Six terminals of a 600 V circuit breaker each have a window in the end of the case, and this piece closes it round the wire, which makes 600,000 a year. With heights from the panel, the window is 23.2 mm wide from 13.2 to 43.2 mm and 8.5 mm deep, with a slot 9.4 mm wide below it down to 6.3 mm, between ducts, which vent arc gas at the supply end; a bridge of the case closes the top and has a 3.2 mm hole, 5 mm in from the end face. A 2.9 mm tapping screw, 9.5 mm long, has its head on the case's cover at 46.9 mm height, passes through this hole and bites into the piece, which so holds that end of the cover down. The wire, up to 9.5 mm across when bare and thicker over its insulation, runs to a lug whose way is 9.8 mm wide, from 19.5 to 29.5 mm height; the lug holds the wire, so the piece carries only the screw's pull, which rises when arc gas presses on the cover, and a door guards this end from hands, indoors at 40 °C.

The shield fills its window with 0.2 mm play at the sides and over the full 8.5 mm depth. It tapers inward, so it slides in from the end. A tab 9 mm wide fits the slot below and stays clear of the gas ducts.

The wire's mouth is 16 mm wide and 21 mm high, well over the bare 9.5 mm, so insulated wire can enter and be guided to the lug. A finger also fits, which is acceptable only because the door guards this end.

Above the mouth there would be a solid bar 7.5 mm high. Two pockets, 6.5 mm deep from the front, thin it and leave a 2 mm back wall. The web between them is 4.6 mm wide and takes the screw that comes down through the bridge. The screw reaches 5.8 mm into the shield, about 3.5 mm of it with full thread, and draws the shield up against the bridge, so the shield is the nut that holds the cover.

Glass-filled, flame-retardant nylon insulates and holds the screw's thread. At 600,000 a year injection moulding is the clear choice. The mould parts at the front face, and one side pin forms the screw hole.

The model, in CadQuery:

```python
"""Lug shield. Its face lies on y = 0 and looks toward -y."""

import cadquery as cq

DRAFT = 0.6
WALL = 2
PLAY = 0.2
END = 82
SEAM = 43
END_SCREW_Y = 77
NYLON_PILOT = 2.3
SHIELD_W, SHIELD_L, TAB_W, TAB_Z, SILL, BRIDGE_Z = 22.8, 8.5, 9, 6.5, 13.2, 45.3
WIRE_W, WIRE_H, WIRE_Z = 16, 21, 25.2
END_SEAT = BRIDGE_Z + 1.6

# Looks along +y with z up; the part is symmetric in x
FACE = cq.Plane(origin=(0, 0, 0), xDir=(-1, 0, 0), normal=(0, 1, 0))


def drafted(sketch, depth):
    """Extrudes a sketch from the face to a depth, narrowing by the draft."""
    return cq.Workplane(FACE).placeSketch(sketch).extrude(depth, taper=DRAFT)


def shield_outline():
    half, tab, low, top = SHIELD_W / 2, TAB_W / 2, SILL + PLAY, SEAM + PLAY
    right = [(tab, TAB_Z), (tab, low), (half, low), (half, top)]
    left = [(-x, z) for x, z in reversed(right)]
    return (
        cq.Sketch()
        .polygon(right + left + right[:1])
        .vertices("not >Y")
        .fillet(0.5)
        .reset()
        .vertices(">Y")
        .fillet(2)
        .reset()
    )


def shield_pilot():
    bottom = END_SEAT - 10.1
    return (
        cq.Workplane("XY", origin=(0, END - END_SCREW_Y, bottom))
        .circle(NYLON_PILOT / 2)
        .extrude(SEAM + 1 - bottom)
    )


mouth = (
    cq.Sketch()
    .push([(0, WIRE_Z)])
    .circle(WIRE_H / 2)
    .rect(WIRE_W, WIRE_H + 1, mode="i")
    .reset()
    .vertices()
    .fillet(5)
    .reset()
)
pockets = (
    cq.Sketch()
    .push([(-5.7, 36.3), (5.7, 36.3)])
    .rect(6.8, 7)
    .reset()
    .push([(0, WIRE_Z)])
    .circle(WIRE_H / 2 + 1.7, mode="s")
    .reset()
    .vertices()
    .fillet(0.4)
    .reset()
)
tab_pocket = (
    cq.Sketch()
    .push([(0, (9.2 + 12.3) / 2)])
    .rect(5.2, 12.3 - 9.2)
    .reset()
    .vertices()
    .fillet(0.4)
    .reset()
)

result = (
    drafted(shield_outline(), SHIELD_L)
    .cut(drafted(mouth, SHIELD_L))
    .cut(drafted(pockets, SHIELD_L - WALL))
    .cut(drafted(tab_pocket, SHIELD_L - WALL))
    .cut(shield_pilot())
)
```
